Inside a fibre-optic plug, a carrier must hold the ferrule, take a spring's push and slide back 2.0 mm without turning freely; 400,000 are needed a year. Measured back from the wall it rests on (hole 2.9 mm), it slides in a hexagonal pocket 3.8 across flats with R0.6 corners, and holds a zirconia ferrule, 2.499 in diameter, whose rear end lies at 2.5 and has a 0.3 chamfer and a 1.1 funnel. The spring, 3.6 outside and 2.6 inside, runs from 3.2 to a fixed seat at 11.2 with a 2.04 opening, on which the carrier must stop, and pushes with up to 14 N; a PTFE tube, 1.4 by 1.0 bore, enters from the rear as far as 6.2 and brings in epoxy and fibre.

The part is a hexagonal head with a thin stem, so I cold-form it from C260 brass wire, pierce it and nickel-plate it. The head is 3.6 across flats, 0.1 clear on each side, with its corners rounded to 4.0; it can turn about 8° before they stop it. It is 3.2 long, to the spring's front end. The 2.4 stem guides the spring and ends at 9.2, which leaves the 2.0 of travel before it lands on the seat.

The ferrule's seat is reamed to 2.485, a 0.014 press fit. That strains the brass by about 0.6%, so it yields slightly and grips. A reamer can't finish against a flat floor, so the last 0.2 stays at the formed 2.35, which the ferrule's chamfer clears. Behind the floor a 1.0 bore leads into the 1.1 funnel, so the fibre meets no ledge there. The tube presses into a 1.35 socket, 3.0 deep. Both mouths have lead-ins.

The part in CadQuery (millimetres):

```python
"""Hub."""

import math

import cadquery as cq

EDGE = 0.2
FERRULE_L = 10.5
FERRULE_TRAVEL = 2.0
HUB_AT = 8.0
HUB_AF = 3.6
HUB_D = 4.0
HEAD_L = 3.2
HUB_LEAD = 0.3
SEAT_D, SEAT_L, SEAT_FORMED_D = 2.485, FERRULE_L - HUB_AT, 2.35  # press fit on the ferrule, reamed to near its flat floor
STEM_D, STEM_BORE, SOCKET_D, SOCKET_L = 2.4, 1.0, 1.35, 3.0  # the socket grips the guide tube
SPRING_L = 8.0
STEM_L = SPRING_L - FERRULE_TRAVEL
HUB_L = HEAD_L + STEM_L


def round_profile(*corners):
    """A sketch of (diameter, z) corners, to be revolved about z."""
    return cq.Workplane("XZ").polyline([(d / 2, z) for d, z in corners]).close()


reamed, socket = SEAT_L - EDGE, HUB_L - SOCKET_L
corner_r = HUB_AF / 2 / math.cos(math.pi / 6)
hexagon = (
    cq.Workplane("XY")
    .polyline([(corner_r * math.cos(i * math.pi / 3), corner_r * math.sin(i * math.pi / 3)) for i in range(6)])
    .close()
    .extrude(HUB_L)
)
hub = (
    round_profile((SEAT_D + EDGE, 0), (HUB_D - 2 * HUB_LEAD, 0), (HUB_D, HUB_LEAD), (HUB_D, HEAD_L),
                  (STEM_D, HEAD_L), (STEM_D, HUB_L), (SOCKET_D + EDGE, HUB_L), (SOCKET_D, HUB_L - EDGE), (SOCKET_D, socket),
                  (STEM_BORE, socket), (STEM_BORE, SEAT_L), (SEAT_FORMED_D, SEAT_L), (SEAT_FORMED_D, reamed),
                  (SEAT_D, reamed), (SEAT_D, EDGE / 2))
    .revolve(360, (0, 0, 0), (0, 1, 0))
    .intersect(hexagon)
)

result = hub
```
